A compactor's handle swings up from its working position, and something must stop it after 25 degrees. Work from the pivot axis. The handle's 28 mm tube points at the pivot and rises rearward at 52 degrees when at rest. It is welded to an eye 32 mm across that turns between two lugs 36 mm apart. The deck's flat top is level with the axis and begins 36 mm ahead of it; it is steel, 5 mm thick.

If someone heaves the grip forward with 250 N, 1,079 mm up the handle, the two sides of the handle share that moment. The part moves with the handle, outdoors, in grit. There is one on each side, 4,000 a year.

The stop can be a plain plate in the corner between tube and eye, welded to both. It is laser cut from 5 mm mild steel, tumbled, and powder coated with the handle; 5 mm leaves ample room between the lugs.

Its toe reaches 52 mm from the pivot, at 103 degrees to the tube. When the handle has swung 25 degrees, that edge is level and lies flat on the deck, from 36 to 52 mm ahead of the axis. An edge that lands flat dents the paint less than a corner would.

The contact's middle is 44 mm from the axis, so the heave gives 250 x 1,079/44/2 = 3.1 kN on each toe, or about 38 MPa on the 16 x 5 mm contact. The plate widens toward the tube and runs 60 mm up it, so bending beside the weld stays under 60 MPa. A round cut-out of 16 mm radius fits it to the eye.

The part in CadQuery (millimetres):

```python
"""Heel plate."""

import math
import cadquery as cq


def sin(angle): return math.sin(math.radians(angle))


def cos(angle): return math.cos(math.radians(angle))


def polar(r, angle): return (r * cos(angle), r * sin(angle))


DECK_T = 5
TUBE_D = 28
HANDLE_ANGLE = 52
HANDLE_LIFT = 25
EYE_D = 32
HEEL_R = 52
HEEL_REACH = 60

# x runs up the tube; its lower edge lies on the deck when the handle is lifted
toe = polar(HEEL_R, 180 - HANDLE_ANGLE - HANDLE_LIFT)
eye = cq.Workplane("XY").circle(EYE_D / 2).extrude(DECK_T)
plate = (
    cq.Workplane("XY")
    .polyline([(0, 0), (0, TUBE_D / 2), (HEEL_REACH, TUBE_D / 2), (toe[0] + 12, toe[1]), toe])
    .close()
    .extrude(DECK_T)
    .cut(eye)
)

result = plate
```
